We need the first reduction gear for the wheel drive of a battery toy. It idles on a 2.5 mm steel axle that turns slowly. Measure along the axle from the inner face of its large teeth, outward positive.

- Driver: an acetal pinion on the motor, 8 teeth, module 0.5, shifted +0.35 module, 10 mm away, from −0.5 to 2.8.
- Driven: an acetal gear, 40 teeth, shifted −0.35 module, 12.5 mm away, from 3.0 to 5.5.
- Ratios: 4:1 from the motor and 4:1 to the next gear.
- Inner end: the case has a boss face at −0.2, with a pocket 5.3 mm across whose floor is at −1.5. The pocket must hold the gear in place before the axle is threaded in.
- Outer end: a collar on the axle at 6.1.

The motor runs at up to 9,400 rpm and stalls at 2.7 mN m. The case is greased. 400,000 a year.

Both ratios are 4:1, so the piece carries 32 teeth for the motor and 10 teeth for the next gear. It is one PA6 moulding. Both mates are acetal, and unlike plastics wear less against each other. Both sets of teeth lie in the same mould half, which keeps them true to each other.

The large teeth are 2.5 mm wide. The small ones run on to 6 mm, so they cover the driven gear and stop 0.1 mm short of the collar. Shifted by +0.35 module, the 10 teeth have a root radius of 2.0 mm, which leaves 0.7 mm round the 2.6 mm bore. The 32 teeth are shifted −0.35 and take all the backlash, 0.1 mm.

At stall the small teeth carry 2.7 × 4 / 2.5 = 4.3 N, a light load for this width.

A hub 5 mm across and 1.4 mm long sits in the case's pocket with 0.15 mm all round. It holds the gear until the axle comes, and a chamfer on the bore's outer end guides the axle in.

CAD program (build123d, mm):

```python
"""First gear."""

import math
from build123d import *

LEAD_IN = 0.3
MODULE, BACKLASH, SHIFT = 0.5, 0.1, 0.35  # the bearings let a mesh open by 0.15, where 1.1 to 1.5 teeth are still in contact
PINION_FORM, WHEEL_FORM = (0.95, 1.35), (1.1, 1.35)  # addendum and dedendum, in modules
FIRST_TEETH = 32
PINION_TEETH = 10
FACE_W = 2.5
SHAFT_D = 2.5
GEAR_RUN = 0.1
FIRST_HUB_D = 5
FIRST_HUB_X = 14.4
FIRST_X = 15.8
FIRST_W = 6


def polar(r, angle):
    return r * math.cos(math.radians(angle)), r * math.sin(math.radians(angle))


def post(plane, at, start, end, d, taper=0.0):
    """A round pin, boss or hole along the plane's normal: d across at start, narrowing by taper toward end."""
    foot = Plane(plane.from_local_coords((*at, start)), plane.x_dir, plane.z_dir * math.copysign(1, end - start))
    if not taper:
        return Solid.make_cylinder(d / 2, abs(end - start), foot)
    return Solid.make_cone(d / 2, d / 2 - abs(end - start) * math.tan(math.radians(taper)), abs(end - start), foot)


def turned(profile, plane=Plane.XY, at=(0, 0), start=0, arc=360):
    """A body of revolution about the plane's normal, from (radius, height) corners; a third number rounds that corner."""
    with BuildPart() as part:
        with BuildSketch(Plane.XZ) as outline:
            Polygon(*(p[:2] for p in profile), align=None)
            for r, z, radius in (p for p in profile if len(p) > 2):
                fillet(outline.vertices().sort_by_distance((r, z, 0))[0], radius)
        revolve(axis=Axis.Z, revolution_arc=arc)
    return plane.location * Location((*at, 0), start) * part.part.solid()


def toothed(teeth, shift, start, end):
    """An involute spur gear along Z, with a tooth on +X. A shifted pinion leaves all the backlash to its wheel."""
    pitch, alpha, (addendum, dedendum) = MODULE * teeth / 2, math.radians(20), PINION_FORM if shift > 0 else WHEEL_FORM
    base, root, tip = pitch * math.cos(alpha), pitch + MODULE * (shift - dedendum), pitch + MODULE * (shift + addendum)
    thinned = 0 if shift > 0 else BACKLASH if shift else BACKLASH / 2
    involute = lambda r: math.tan(a := math.acos(min(base / r, 1))) - a
    half = lambda r: math.degrees((MODULE * (math.pi / 2 + 2 * shift * math.tan(alpha)) - thinned) / (2 * pitch) + involute(pitch) - involute(r))
    foot = base if shift > 0 else root
    radii, edges = (foot, (max(foot, base) + tip) / 2, tip), []
    for k in range(teeth):
        a = k * 360 / teeth
        rise, fall = ([polar(r, a + way * half(r)) for r in radii] for way in (-1, 1))
        gap = [polar(r, angle) for angle, steps in ((a + half(root), (foot, root)), (a + 360 / teeth - half(root), (root, foot))) for r in dict.fromkeys(steps)]
        edges += [Edge.make_three_point_arc(*rise), Edge.make_line(rise[2], fall[2]), Edge.make_three_point_arc(*fall[::-1]), *map(Edge.make_line, gap, gap[1:])]
    return Solid.extrude(Pos(0, 0, start) * Face(Wire(edges)), (0, 0, end - start))


def bore(d, mouth, end):
    """A hole along Z, with a lead-in at its mouth."""
    return turned([(0, mouth), (d / 2 + LEAD_IN, mouth), (d / 2, mouth + math.copysign(LEAD_IN, end - mouth)), (d / 2, end), (0, end)])


hub = FIRST_HUB_X - FIRST_X
with BuildPart() as gear:
    add(toothed(FIRST_TEETH, -SHIFT, 0, FACE_W))
    add(toothed(PINION_TEETH, SHIFT, FACE_W, FIRST_W))
    add(post(Plane.XY, (0, 0), 0, hub, FIRST_HUB_D))
    add(bore(SHAFT_D + GEAR_RUN, FIRST_W, hub), mode=Mode.SUBTRACT)

result = gear.part
```
